A laser scanner pokes up through the deck of a mobile robot's plastic cover, and the gap round it needs a neat frame. The scanner is fixed to the chassis, not to the cover, so its place in the hole varies by up to a millimetre. Its body is 50 mm square up to 2 mm below the deck's surface, and round, 49 mm across, above that. The cover's hole is 56 mm square, inside a recess of 72 x 70 mm that is 1.5 mm deep. The frame must not stand above the deck or touch the scanner. One per robot, 200 a year, painted with the cover.

The frame is fitted last, over the scanner's head, so it can be centred on the scanner and not on the cover. For that it is 70 x 68 mm in a recess of 72 x 70 mm: 1 mm of float each way, which is the scatter expected.

At 1.5 mm thick it would fill the recess flush only when laid in dry. It is glued in, and a glue layer of 0.1 to 0.2 mm would lift it that far above the deck, which the brief forbids. It is therefore 1 mm thick, and lies 0.3 to 0.4 mm below the deck once glued. Even with no glue under it, its underside is half a millimetre above the scanner's square shoulder. The 52 mm opening leaves 1.5 mm beside the round head and hides the edge of the 56 mm hole.

It is flat and carries nothing, so it is routed from ABS sheet with a 3 mm cutter and needs no mould. It must not be laser cut: ABS melts at the edge and gives off hydrogen cyanide. ABS also bonds to an ABS cover and takes the same paint. Corner radii are 3 mm outside and 2 mm inside.

The part in build123d (millimetres):

```python
"""Lidar bezel."""

from build123d import *

def corners_of(dx, dy, about=(0, 0)):
    return [(about[0] + i * dx / 2, about[1] + j * dy / 2) for i in (-1, 1) for j in (-1, 1)]


CUT = Mode.SUBTRACT
BEZEL = (70, 68)
BEZEL_T = 1.0  # the recess is 1.5 deep, which leaves room for the glue
BEZEL_HOLE = 52


def outline(points, radius=0):
    """A closed outline through (x, y) or (x, y, corner radius)."""
    with BuildSketch() as shape:
        with BuildLine():
            Polyline(*[p[:2] for p in points], close=True)
        make_face()
        for p in points:
            if r := (p[2] if len(p) > 2 else radius):
                fillet(shape.vertices().sort_by_distance((p[0], p[1], 0))[0], r)
    face = shape.sketch.face()
    return face if face.normal_at().Z > 0 else -face


def rounded(dx, dy, radius, about=(0, 0)):
    a, b, c, d = corners_of(dx, dy, about)
    return outline([a, c, d, b], radius)


with BuildPart() as bezel:
    extrude(rounded(*BEZEL, 3), BEZEL_T)
    extrude(rounded(BEZEL_HOLE, BEZEL_HOLE, 2), BEZEL_T, mode=CUT)

result = bezel.part
```
